A centrifuge's cooling unit sits beside the main case and needs an outer wall and a roof, 3,000 a year, that guide its air and carry plastic covers. In mm from the main case's outer face (right), its front edge (back) and the base's top (up), the space is 181 wide, 607 deep and 282 high; M4 screws come through the main case (112/472 back, 267 up) and the rear panel (165 right, 32/252 up), M5 screws through the base (167 right, 27/577 back), and 4.2 mm tapping screws go into a front cover (20/165 right, 24/262 up) and a top cover (30/151 right, 72/572 back); an earth lead ends under the roof at an M4 screw (88 right, 542 back). The condenser's finned face, 231 wide and 236 high, is centred 179 back and 132 up, 5 mm inside the right wall, and must be reached for cleaning behind a grille screwed on with M4 screws at ±130 and ±100 from that centre; warm air leaves past the compressor, partly through the wall's rear half.

The main case already closes the left side, so this part needs only a right wall and a roof, bent from one blank of 2 mm DC01 and powder coated. Along the main case the roof turns down by 24 mm, and two screws tie it there. The coat would insulate the earth lead, so a spot 12 mm across round its hole is masked on the roof's underside, and the lug meets bare steel.

Fresh air must reach nearly the whole condenser, so the wall has a window of 240 x 230 mm in front of the fins. Pressed-in nuts round it hold the grille, which comes off from outside. Left open, the 5 mm gap between wall and condenser would let the fan draw warm air back in all round the window, through 2 × (240 + 230) × 5 mm = 47 cm². A foam cord 8 mm thick is therefore pressed into this gap from outside before the grille goes on. The condenser's frame reaches at least 5 mm past the window on every side, so the cord is squeezed between frame and wall and stays in place.

Toward the rear, 48 slots of 6 x 52 mm let warm air out: 48 × 3.04 = 146 cm². At 6 mm wide they keep fingers out. The rest has to leave through the rear panel.

The front cover needs a screw at its lower left, where there is no wall. A strip 32 mm high therefore runs across from the right wall's front flange to that place. Two tabs at the foot carry pressed-in M5 nuts for the screws from below, and reliefs beside them keep the bends from tearing.

The part in CadQuery (millimetres):

```python
"""Cooling housing.

The origin lies on the floor under the rotor's axis; x runs to the right, y to the back and z up.
The main case's outer face is at x = 282, its front edge at y = -292 and the base's top at z = 28.
"""

import cadquery as cq

REAR = 317
HALF = 282
RIGHT = 463
JOINT = -292
FOOT_H = 16
BASE_T = 12
DECK = 310
SHEET = 2
THIN = 1.5
FLOOR, BACK = FOOT_H + BASE_T, REAR - THIN
FLANGE, TAB, TAB_L = 30, 24, 36
COOLING_TABS = [(RIGHT - 14, y) for y in (-265, 285)]
COOLING_SCREWS = [(x, z) for x in (HALF + 20, RIGHT - 16) for z in (52, 290)]
REAR_SCREWS = [(RIGHT - 16, z) for z in (60, 280)]
TOP_SCREWS = [(x, y) for x in (HALF + 30, RIGHT - 30) for y in (-220, 280)]
TIE_SCREWS = [(y, DECK - 15) for y in (-180, 180)]
VENT_W = 6
VENT_L = 52
VENT_PITCH = 10
SIDE_OUTLET = 230
CLINCH_HOLE = 5.4
DECK_EARTH = (370, 250)  # masked from the paint on the underside, 12 mm across
CONDENSER_FAN = (372, -113, 160)
WINDOW = (120, 115)
GRILLE_SCREWS = [(CONDENSER_FAN[1] + y, CONDENSER_FAN[2] + z) for y in (-WINDOW[0] - 10, WINDOW[0] + 10) for z in (-100, 100)]


def rounds(plane, origin, places, d, height):
    """Round holes that stand on a plane."""
    return cq.Workplane(plane, origin=origin).pushPoints(places).circle(d / 2).extrude(height)


s, inner = 2 * SHEET, RIGHT - FLANGE

# deck, side wall and left lip
housing = (
    cq.Workplane("XZ", origin=(0, BACK - s, 0))
    .moveTo(HALF, DECK - 24)
    .lineTo(HALF, DECK - s)
    .tangentArcPoint((s, s))
    .lineTo(RIGHT - s, DECK)
    .tangentArcPoint((s, -s))
    .lineTo(RIGHT, FLOOR)
    .lineTo(RIGHT - SHEET, FLOOR)
    .lineTo(RIGHT - SHEET, DECK - s)
    .tangentArcPoint((-SHEET, SHEET))
    .lineTo(HALF + s, DECK - SHEET)
    .tangentArcPoint((-SHEET, -SHEET))
    .lineTo(HALF + SHEET, DECK - 24)
    .close()
    .extrude(BACK - JOINT - 2 * s)
)

# front and rear flanges of the side wall
z0, z1 = FLOOR + 8, DECK - s - 2
flanges = (
    cq.Workplane("XY", origin=(0, 0, z0))
    .moveTo(inner, JOINT)
    .lineTo(RIGHT - s, JOINT)
    .tangentArcPoint((s, s))
    .lineTo(RIGHT, BACK - s)
    .tangentArcPoint((-s, s))
    .lineTo(inner, BACK)
    .lineTo(inner, BACK - SHEET)
    .lineTo(RIGHT - s, BACK - SHEET)
    .tangentArcPoint((SHEET, -SHEET))
    .lineTo(RIGHT - SHEET, JOINT + s)
    .tangentArcPoint((-SHEET, -SHEET))
    .lineTo(inner, JOINT + SHEET)
    .close()
    .extrude(z1 - z0)
)
housing = housing.union(flanges)

# feet
for _, y in COOLING_TABS:
    relief = cq.Workplane("XY").box(SHEET, TAB_L + 4, s + 2, centered=(False, True, False)).translate((RIGHT - SHEET, y, FLOOR))
    foot = (
        cq.Workplane("XZ", origin=(0, y, 0))
        .moveTo(RIGHT - TAB, FLOOR)
        .lineTo(RIGHT - s, FLOOR)
        .tangentArcPoint((s, s))
        .lineTo(RIGHT, FLOOR + s + 2)
        .lineTo(RIGHT - SHEET, FLOOR + s + 2)
        .lineTo(RIGHT - SHEET, FLOOR + s)
        .tangentArcPoint((-SHEET, -SHEET))
        .lineTo(RIGHT - TAB, FLOOR + SHEET)
        .close()
        .extrude(TAB_L / 2, both=True)
    )
    housing = housing.cut(relief).union(foot)

# front flange of the deck, and the strip below the opening
front = (
    cq.Workplane("YZ", origin=(HALF + 8, 0, 0))
    .moveTo(JOINT, DECK - FLANGE)
    .lineTo(JOINT, DECK - s)
    .tangentArcPoint((s, s))
    .lineTo(JOINT + 2 * s, DECK)
    .lineTo(JOINT + 2 * s, DECK - SHEET)
    .lineTo(JOINT + s, DECK - SHEET)
    .tangentArcPoint((-SHEET, -SHEET))
    .lineTo(JOINT + SHEET, DECK - FLANGE)
    .close()
    .extrude(inner - 2 - (HALF + 8))
)
strip = cq.Workplane("XY").box(inner - (HALF + 8), SHEET, 32, centered=False).translate((HALF + 8, JOINT, FLOOR + 8))
housing = housing.union(front).union(strip)

# the air inlet
inlet = (
    cq.Workplane("YZ", origin=(RIGHT, CONDENSER_FAN[1], CONDENSER_FAN[2]))
    .rect(2 * WINDOW[0], 2 * WINDOW[1])
    .extrude(-SHEET)
    .edges("|X")
    .fillet(4)
)
# an air outlet
outlet = (
    cq.Workplane("YZ", origin=(RIGHT, SIDE_OUTLET, CONDENSER_FAN[2]))
    .rarray(VENT_PITCH, VENT_L + 6, 12, 4)
    .slot2D(VENT_L, VENT_W, 90)
    .extrude(-SHEET)
)
housing = housing.cut(inlet).cut(outlet)

# screw and clinch holes
housing = (
    housing
    .cut(rounds("YZ", (RIGHT, 0, 0), GRILLE_SCREWS, CLINCH_HOLE, -SHEET))
    .cut(rounds("XY", (0, 0, DECK), TOP_SCREWS, 5, -SHEET))
    .cut(rounds("XY", (0, 0, DECK), [DECK_EARTH], CLINCH_HOLE, -SHEET))
    .cut(rounds("YZ", (HALF, 0, 0), TIE_SCREWS, CLINCH_HOLE, SHEET))
    .cut(rounds("XY", (0, 0, FLOOR), COOLING_TABS, 6.4, SHEET))
    .cut(rounds("XZ", (0, JOINT, 0), COOLING_SCREWS, 5, -SHEET))
    .cut(rounds("XZ", (0, BACK, 0), REAR_SCREWS, CLINCH_HOLE, SHEET))
)

result = housing
```
